On top of a robot's turning head stand a motor, its belt drive and a loop of cables. This part encloses them and keeps their dust from the glass. x and y count from the turning axis, heights from the machined deck.

- Rim: outline joined from arcs of R75 about (-72, +-56) and R42 about (290, +-89). Stay within it, and close on it with a film of sealant.
- M5 threads, 9 mm deep: (-45, +-124), (115, +-124), (275, +-124), (325, +-55), (-140, +-35).
- Motor at (176, 0), on a plate 8 mm thick, 136 mm along x and 168 mm along y: 130 mm square above that, ending 104 mm across at height 215.
- Cable loop: up to height 143, back to x = -114, upper corner of its thick cable rounded at about R60. The signal cable and the vacuum tube beside it stay about 4 mm lower and further forward, but their corners are laid at R34 and R30.
- Forks with glass pass overhead from height 276.
- The arms' wrists pass on both sides from height 116, as near as y = +-129.
- Smooth, wipeable outside, in view of the operators.
- It lifts straight off. No load but handling.
- 150 a year.

The hood is deep, closed on five sides and rounded everywhere. Folded sheet would leave seams to weld and grind. At 150 a year a sand casting needs only a pattern and one core, so I cast it in aluminium A356, face the foot, drill it and paint it.

- **Height 228 mm:** the flat part of the roof lies over the motor, with 8 mm of air inside and 48 mm outside to the forks. Behind the motor it slopes down over the cable loop. The vacuum tube sets the slope, not the thick cable: a roof 6 mm off the thick cable's wide corner would touch the tube, laid at R30, and leave the signal cable under 1 mm. So the slope lies 11 mm higher than that, and clears the tube by 6 mm, the signal cable by 7 mm and the thick cable by over 12 mm, which leaves them room to stir as the turning head twists the loop.
- **Wall 5 mm:** nothing loads it.
- **Foot 8 mm thick:** it follows the rim's outline and stands out 15 mm round the shell, so all ten screws go in from above, beside the wall. A screw of 16 mm then enters 8 mm, short of the thread's end.
- The walls are drafted 1.5 degrees upward, and the open foot lets the core out whole.

The part in CadQuery (millimetres):

```python
"""Hood. It stands foot down, and z counts from 160 mm below the deck, so the foot's face lies at z = 160."""

import math
import cadquery as cq

STOCK = 3  # machining stock on castings
DRAFT = 1.5
CLEAR = {4: 4.5, 5: 5.5, 6: 6.6, 8: 9, 10: 11, 12: 13.5, 16: 17.5}


def pairs(*points):
    return [(x, side * y) for x, y in points for side in (1, -1)]


DECK = 160
HOOD_LEFT, HOOD_RIGHT, HOOD_WIDTH = -147, 332, 262
HOOD_CORNERS = 75, 42  # corner radii at the left and right ends
HOOD_SIDE = [(-150, DECK - 30, 8), (345, DECK - 30, 8), (330, 200, 20), (262, 335, 30), (256, 388, 14), (92, 388, 60), (-82, 337, 40), (-140, 256, 40)]  # the last two set the slope, 6 mm off the vacuum tube's tight corner
HOOD_SCREWS = pairs((-45, 124), (115, 124), (275, 124), (325, 55), (-140, 35))
HOOD_INSET, HOOD_WALL, HOOD_FOOT = 15, 5, 8


def outline(inset):
    """The flange's outline, a rectangle with rounded corners."""
    left, right = HOOD_CORNERS
    return (
        cq.Sketch()
        .rect(HOOD_RIGHT - HOOD_LEFT - 2 * inset, HOOD_WIDTH - 2 * inset)
        .vertices("<X")
        .fillet(left - inset)
        .reset()
        .vertices(">X")
        .fillet(right - inset)
        .reset()
    )


def slab(z0, z1, parting, draft=DRAFT, inset=0):
    """A cast body: the outline is true at the parting and drafted away from it."""
    low, high = [outline(inset + (z - parting) * math.tan(math.radians(draft))) for z in (z0, z1)]
    return (
        cq.Workplane("XY", origin=((HOOD_LEFT + HOOD_RIGHT) / 2, 0, z0))
        .placeSketch(low, high.moved(cq.Location(cq.Vector(0, 0, z1 - z0))))
        .loft(ruled=True)
    )


def profile(inset=0):
    """The side view, drawn right through the piece."""
    bows = []
    for k, (x, z, r) in enumerate(HOOD_SIDE):
        here = cq.Vector(x, z)
        back, on = [
            (cq.Vector(*p[:2]) - here).normalized()
            for p in (HOOD_SIDE[k - 1], HOOD_SIDE[(k + 1) % len(HOOD_SIDE)])
        ]
        turn = on.cross(back).z  # negative at a hollow corner
        centre = here + (back + on) * (r / abs(turn))
        reach = r * (1 + back.dot(on)) / abs(turn)
        scale = 1 - math.copysign(inset, turn) / r
        points = here + back * reach, centre - (back + on).normalized() * r, here + on * reach
        bows.append([centre + (p - centre) * scale for p in points])

    view = cq.Workplane("XZ", origin=(0, 200, 0)).moveTo(bows[-1][2].x, bows[-1][2].y)
    for start, middle, end in bows:
        view = view.lineTo(start.x, start.y).threePointArc((middle.x, middle.y), (end.x, end.y))
    return view.close().extrude(400)


def rims(part):
    """The edges where a piece's flanks meet its top."""
    flanks = part.faces().filter(lambda f: abs(f.normalAt().z) < 0.06).edges().vals()
    tops = part.faces().filter(lambda f: f.normalAt().z > 0.06).edges()
    return tops.filter(lambda e: any(e.isSame(flank) for flank in flanks))


def hood_shell(wall, edges):
    shell = slab(DECK, 400, DECK, inset=HOOD_INSET + wall).intersect(profile(wall))
    return rims(shell).fillet(edges)


foot = slab(DECK, DECK + HOOD_FOOT, DECK - STOCK, 3)
holes = (
    cq.Workplane("XY", origin=(0, 0, DECK - 1))
    .pushPoints(HOOD_SCREWS)
    .circle(CLEAR[5] / 2)
    .extrude(HOOD_FOOT + 2)
)

result = hood_shell(0, 10).union(foot).cut(hood_shell(HOOD_WALL, 5)).cut(holes)
```
